In our servo a circuit board is pressed flat against the end of the motor by a foam pad. We need something between them so that solder joints and tracks cannot short on the rim of the motor's steel can.

Datum is the motor's axis, with x toward the rear of the servo. The motor is 17 mm across, with a 0.3 mm chamfer round its end. Two round solder tabs, 1 mm across, stand out of that end at x = 3, y = ±4.5 mm and pass through the board. The board is 15.6 mm wide, begins at x = -1 mm and runs on past the motor at the rear.

The tabs are only 1.5 mm long and must still reach through a 0.8 mm board, so thickness is precious. The part goes on before the motor enters its close bore, and must not shift. It sees motor heat and vibration. Quantity: 3,000 a year.

Thickness decides this part. The tab is 1.5 mm long and the board takes 0.8 mm; a 0.2 mm film leaves 0.5 mm of tab for the solder. PET film insulates well at that thickness and is tough enough not to be pierced by a flat joint pressed on it.

It is cut by laser from self-adhesive stock, so it sticks to the motor and needs no other fixing. The laser holds about 0.05 mm; a steel-rule die is good to about 0.2 mm, which would use up the 0.1 mm left round the tabs and at the motor's edge.

The outline is a 16.8 mm disc, 0.1 mm inside the motor's edge all round, so that it cannot catch in the bore the motor slides into. The front is cut straight at x = -1.5 mm: that is 0.5 mm beyond the edge of the board, and nothing needs covering further forward. Two 1.2 mm holes pass the tabs with 0.1 mm all round, and also place the film.

CAD program (FreeCAD, mm):

```python
"""Insulator. Self-adhesive film between the motor's end and the board"""

import math
import FreeCAD as App
import Part
from FreeCAD import Vector

MOTOR_TAB_HOLE = 1.2
MOTOR_TABS = [(3, 4.5), (3, -4.5)]
INSULATOR_D, INSULATOR_T, INSULATOR_FRONT = 16.8, 0.2, -1.5

radius = INSULATOR_D / 2
half_chord = math.sqrt(radius**2 - INSULATOR_FRONT**2)
start = Vector(INSULATOR_FRONT, -half_chord, 0)
end = Vector(INSULATOR_FRONT, half_chord, 0)

outline = Part.Wire([
    Part.Arc(start, Vector(radius, 0, 0), end).toShape(),
    Part.LineSegment(end, start).toShape(),
])
insulator = Part.Face(outline).extrude(Vector(0, 0, INSULATOR_T))

for x, y in MOTOR_TABS:
    insulator = insulator.cut(
        Part.makeCylinder(MOTOR_TAB_HOLE / 2, INSULATOR_T, Vector(x, y, 0))
    )

result = insulator
Part.show(result)
```
